Eight wells of a microplate are emptied and filled together. This part feeds two rows of needles from two hoses and comes off for steam cleaning at 121 °C.

Datum: middle of the suction row on this part's top face; x along the row, y front, z up.

- Both rows: eight needles, 9 mm pitch. Needle shanks 2.02 mm.
- Suction: y 0, needle 26 mm long with a 5 mm shank, tip at z -34.6.
- Dispensing: y -3, needle 10 mm long with a 4 mm shank, bore 0.6 mm, tip at z -24.
- Steel plate above: M3 nuts at x ±39, y -12; hole 3.2 mm at x -29, y -12; slot 4.2 x 3.2 mm at x 29, y -8. It must fit one way only.
- Hose fittings: M5, thread 9.8 mm deep, from the rear.
- Water and buffer, 2 ml/s, 0.5 bar either way; even split.
- Room: x ±60, y up to 17.
- 1,000 a year.

Steam at 121 °C and a press fit for 16 needles point to PPSU, milled and drilled from plate. The block is 96 x 25 x 18 mm.

Each row has its own 4.2 mm gallery, at its own height. They are 96 mm long, so they are drilled from both ends, under 12 diameters each way, and closed with M5 plugs. The galleries lie to either side of the needle rows. The suction seats thus pass the lower gallery with 1.6 mm of wall.

At 2 ml/s the gallery's velocity head is about 10 Pa, while a dispensing needle loses some 790 Pa in friction. The split therefore depends on the needles.

Each needle is pressed into a 2 mm reamed seat until it meets the step to a 1.3 mm feed hole, which sets its tip height. Steam heat opens the seat by about 0.008 mm of the 0.02 mm fit.

Two 3 mm pin holes, at different distances from the row, make wrong fitting impossible. The M5 hose ports enter at x 18 and -18.

CAD program (FreeCAD, mm):

```python
"""Manifold. About the middle of the suction row on its top face."""

import FreeCAD as App
import Part
from FreeCAD import Vector

X, Y, Z = Vector(1, 0, 0), Vector(0, 1, 0), Vector(0, 0, 1)
M3 = 3.4
PITCH = 9
NEEDLE_GAP = 3
NEEDLE_SEAT = 2
NEEDLE_FEED = 1.3
NEEDLES = [(i - 3.5) * PITCH for i in range(8)]
MANIFOLD_L, MANIFOLD_Y, MANIFOLD_H, GALLERY_D = 96, (-18, 7), 18, 4.2
PORT_DEPTH = 11.2
MANIFOLD_SCREWS, MANIFOLD_PINS = [(-39, -12), (39, -12)], [(-29, -12), (29, -8)]  # the pins fit one way round only
SUCTION = dict(gallery=(1.7, -5), port=18, y=0, top=-8.6)
DISPENSE = dict(gallery=(-4.7, -11), port=-18, y=-NEEDLE_GAP, top=-14)


def holes(body, d, starts, way, length):
    rods = [Part.makeCylinder(d / 2, length, Vector(*start), way) for start in starts]
    return body.cut(rods).removeSplitter()


def level(points, z):
    return [(x, y, z) for x, y in points]


manifold = Part.makeBox(MANIFOLD_L, MANIFOLD_Y[1] - MANIFOLD_Y[0], MANIFOLD_H,
                        Vector(-MANIFOLD_L / 2, MANIFOLD_Y[0], -MANIFOLD_H))
for row in (SUCTION, DISPENSE):
    y, z = row["gallery"]
    manifold = holes(manifold, GALLERY_D, [(-MANIFOLD_L / 2, y, z)], X, MANIFOLD_L)
    manifold = holes(manifold, 5, [(-MANIFOLD_L / 2, y, z), (MANIFOLD_L / 2 - PORT_DEPTH, y, z)], X, PORT_DEPTH)
    manifold = holes(manifold, 5, [(row["port"], MANIFOLD_Y[0], z)], Y, PORT_DEPTH)
    manifold = holes(manifold, GALLERY_D, [(row["port"], MANIFOLD_Y[0], z)], Y, y - MANIFOLD_Y[0])
    manifold = holes(manifold, NEEDLE_FEED, [(x, row["y"], z) for x in NEEDLES], -Z, MANIFOLD_H)
    manifold = holes(manifold, NEEDLE_SEAT, [(x, row["y"], row["top"]) for x in NEEDLES], -Z, MANIFOLD_H)
manifold = holes(manifold, M3, level(MANIFOLD_SCREWS, 0), -Z, MANIFOLD_H)
manifold = holes(manifold, 3, level(MANIFOLD_PINS, 0), -Z, 6.5)

result = manifold
Part.show(result)
```
